- Rear half of a spacecraft's battery case; it carries the cells and gathers their leads.
- Datum: parting plane with the front half, on the centre line, at the underside of the feet. y is up.
- Cells: 81, each 33.4 mm across. Nine upright strings of nine stand 30 mm apart, with cells 34 mm apart; neighbouring strings are shifted by 17 mm. Half of each cell's length, with its end pad, takes 65 mm behind the parting. Leads leave behind each string's top cell, at y = 298.5 or 315.5.
- The cells are potted, with 0.8 mm of resin between them and the case, and 0.6 mm between neighbours in a string.
- A terminal block, 236 × 10 × 12 mm, and an M14 connector in the top must be wired last.
- Feet: M5 screws at x = ±152.5, 50 mm behind the parting.
- Room: 91 mm behind the parting, 323 mm wide.
- Load: 17 kg of cells and resin at 7.5 g. One a year.

Cells and resin pull with 1.25 kN, and a single case is wanted, so I mill it from 6061 plate: stiff, and no tooling.

The cell room is scalloped to follow the outer cells, which saves resin and leaves metal between them. Six of the eight M5 tie screws stand in those cusps, so the case is only 292 mm wide. Their heads sink 46 mm from the back, which leaves a 40 mm grip. The cusps are rounded at 5 mm, so that they do not end in thin edges.

The half is 86 deep. Behind the 65 mm room lie 21 mm of metal, and a gallery 252 × 60 and 18 deep is cut into them from the back, leaving a 3 mm web. Nine 8 mm holes bring the leads through it. The block sits in the gallery and is wired through a hatch on eight M3 threads, after the cells are potted. A 14 mm hole in the top takes the connector.

CAD program (build123d, mm):

```python
"""Battery base."""

from collections import namedtuple
from build123d import *

BATTERY = (292, 342)
BATTERY_DEEP = 86
CELL_D, CELL_L, CELL_STEP, STRING_STEP, SERIES, PARALLEL = 33.4, 126, 34, 30, 9, 9  # sleeved DD cells 124 long, with their tabs, in nested columns
CELL_PAD, CELL_PAD_SQUEEZE, LEAD_HOLE_D = (290, 16, 3), 1, 8  # foam at both ends insulates each string's tabs
POTTING_T = 0.8
CELL_CUSP = 5
BATTERY_TIES = [(x, y) for x in (-139, 139) for y in (44, 146, 248, 326)]
GALLERY = (252, 60, 18)
GALLERY_Y = 302
HATCH_SCREW_X = (-110, -40, 40, 110)
HATCH_SCREW_Y = 35
LUG_H, LUG_SET_BACK, BATTERY_GRIP = 11, 50, 40
Metric = namedtuple("Metric", "pitch clear cap key button dome flats nut")
M = {
    3: Metric(0.5, 3.4, 5.5, 2.5, 5.7, 1.65, 5.5, 2.4),
    4: Metric(0.7, 4.5, 7, 3, 7.6, 2.2, 7, 3.2),
    5: Metric(0.8, 5.5, 8.5, 4, 9.5, 2.75, 8, 4.7),
    6: Metric(1, 6.6, 10, 5, 10.5, 3.3, 10, 5.2),
    8: Metric(1.25, 9, 13, 6, 14, 4.4, 13, 6.8),
    10: Metric(1.5, 11, 16, 8, 17.5, 5.5, 16, 8.4),
    16: Metric(2, 17.5, 24, 14, 28, 8.8, 24, 14.8),
}
UNDER = (Align.CENTER, Align.CENTER, Align.MAX)
FLIP = Rot(180, 0, 0)
SIDES = (-1, 1)


def drill(places, d, depth):
    """Holes that go in along each place's -z."""
    with Locations(*places):
        Cylinder(d / 2, depth, align=UNDER, mode=Mode.SUBTRACT)


def tap(places, d, depth):
    """Blind threads, with the core drilled two pitches deeper."""
    drill(places, d, depth)
    drill(places, round(d - M[d].pitch, 1), depth + 2 * M[d].pitch)


BATTERY_LUG_X = BATTERY[0] / 2 + 6.5
BATTERY_SOCKET = Pos(0, BATTERY[1], 11 - BATTERY_DEEP) * Rot(-90, 0, 0)
STRINGS = [Pos((k - PARALLEL // 2) * STRING_STEP, BATTERY[1] / 2 + SIDES[k % 2] * CELL_STEP / 4) * Rot(0, 0, 90) for k in range(PARALLEL)]
STRING_END = (SERIES - 1) * CELL_STEP / 2  # its last cell, behind which the leads leave
CELL_ROOM = CELL_L / 2 + CELL_PAD[2] - CELL_PAD_SQUEEZE
BATTERY_BACK = Pos(0, GALLERY_Y, -BATTERY_DEEP) * FLIP
HATCH_SCREWS = [Pos(x, s * HATCH_SCREW_Y) for x in HATCH_SCREW_X for s in SIDES]


def lugged_outline(width, height, lug):
    """A box's side with a foot on each hand."""
    x = width / 2
    with BuildSketch() as side:
        Polygon((-x - lug, 0), (x + lug, 0), (x + lug, LUG_H), (x, LUG_H), (x, height), (-x, height), (-x, LUG_H), (-x - lug, LUG_H), align=None)
        fillet(side.vertices().group_by(Axis.Y)[-1], 4)
    return side.sketch


def cell_room_outline():
    """The scalloped room of the nested strings."""
    cans = [string * Pos(k * CELL_STEP - STRING_END, 0) for string in STRINGS for k in range(SERIES)]
    ends = [tuple(can.position)[:2] for can in cans[::SERIES] + cans[::-SERIES]]
    with BuildSketch() as room:
        Polygon(*ends, align=None)
        with Locations(*cans):
            Circle(CELL_D / 2 + POTTING_T)
        fillet([v for v in room.vertices() if sum(abs((Vector(v) - can.position).length - CELL_D / 2 - POTTING_T) < 0.01 for can in cans) == 2], CELL_CUSP)
    return room.sketch


def battery_half(way, depth):
    """Way is 1 for the cover and -1 for the base."""
    extrude(lugged_outline(*BATTERY, 13), depth, dir=(0, 0, way))
    extrude(cell_room_outline(), CELL_ROOM, dir=(0, 0, way), mode=Mode.SUBTRACT)
    drill([Pos(s * BATTERY_LUG_X, LUG_H, way * LUG_SET_BACK) * Rot(-90, 0, 0) for s in SIDES], M[5].clear, LUG_H)


with BuildPart() as base:
    battery_half(-1, BATTERY_DEEP)
    with BuildSketch(Plane(BATTERY_BACK)):
        RectangleRounded(*GALLERY[:2], 11)
    extrude(amount=-GALLERY[2], mode=Mode.SUBTRACT)
    drill([string * Pos(STRING_END, 0) for string in STRINGS], LEAD_HOLE_D, BATTERY_DEEP)
    tap([BATTERY_BACK * p for p in HATCH_SCREWS], 3, 8)
    drill([Pos(x, y) for x, y in BATTERY_TIES], M[5].clear, BATTERY_DEEP)
    drill([Pos(x, y, -BATTERY_DEEP) * FLIP for x, y in BATTERY_TIES], 9.5, BATTERY_DEEP - BATTERY_GRIP)
    drill([BATTERY_SOCKET], 14, 12)

result = base.part
```
